The swan neck of a robot's welding torch is a metal tube 18 mm across, held by a union nut that is free to slide along it once undone. With the tightened nut's front face as datum (18.5 mm bore, flat out to 34 mm diameter), the neck runs straight for another 54 mm before it bends. This part sits on that straight length, keeps the loose nut from running down the neck, and gives a gloved hand somewhere to hold that isn't bare hot metal; 400 a year.

Heat rules out most plastics, so the sleeve is turned from phenolic rod, which doesn't melt. It is 32 mm long and starts 3 mm ahead of the nut.

Only the last 8 mm fits the neck, with an 18.2 mm bore that is glued on over about 400 mm² between its end chamfers. The rest is bored to 26 mm, which leaves 4 mm of air between hot tube and grip and a 5 mm wall. The open end faces the nut. Its ring, 26 to 36 mm, overlaps the nut's 34 mm face, so the nut can't slip past; as it is unscrewed it meets the sleeve after 3 mm and draws the neck out of its seat. The front tapers from 36 to 30 mm.

The part in FreeCAD (millimetres):

```python
"""Neck sleeve. z runs forward along the neck; the tightened nut's front face is at z = 285, and its rear end at TORCH_NUT."""

import FreeCAD as App
import Part
from FreeCAD import Vector

LEAD_IN = 0.5
TORCH_NUT = 258
NECK_D = 18


def eased(profile, size=LEAD_IN):
    """An anticlockwise (diameter, z) outline with a chamfer on each square outside corner."""
    points, out = [Vector(d / 2, z, 0) for d, z in profile], []
    for before, p, after in zip(points[-1:] + points, points, points[1:] + points[:1]):
        a, b = p - before, after - p
        c = min(size, 0.3 * a.Length, 0.3 * b.Length)
        a.normalize()
        b.normalize()
        square = p.x > 0 and a.cross(b).z > 0.99
        out += [p - a * c, p + b * c] if square and c else [p]
    return [(round(2 * p.x, 3), round(p.y, 3)) for p in out]


NECK_SLEEVE_PROFILE = [(26, TORCH_NUT + 30), (36, TORCH_NUT + 30), (36, TORCH_NUT + 56), (30, TORCH_NUT + 62), (NECK_D + 0.2, TORCH_NUT + 62), (NECK_D + 0.2, TORCH_NUT + 54), (26, TORCH_NUT + 54)]

points = [Vector(d / 2, 0, z) for d, z in eased(NECK_SLEEVE_PROFILE)]
section = Part.Face(Part.makePolygon(points + points[:1]))
piece = section.revolve(Vector(0, 0, 0), Vector(0, 0, 1), 360)

result = piece
Part.show(result)
```
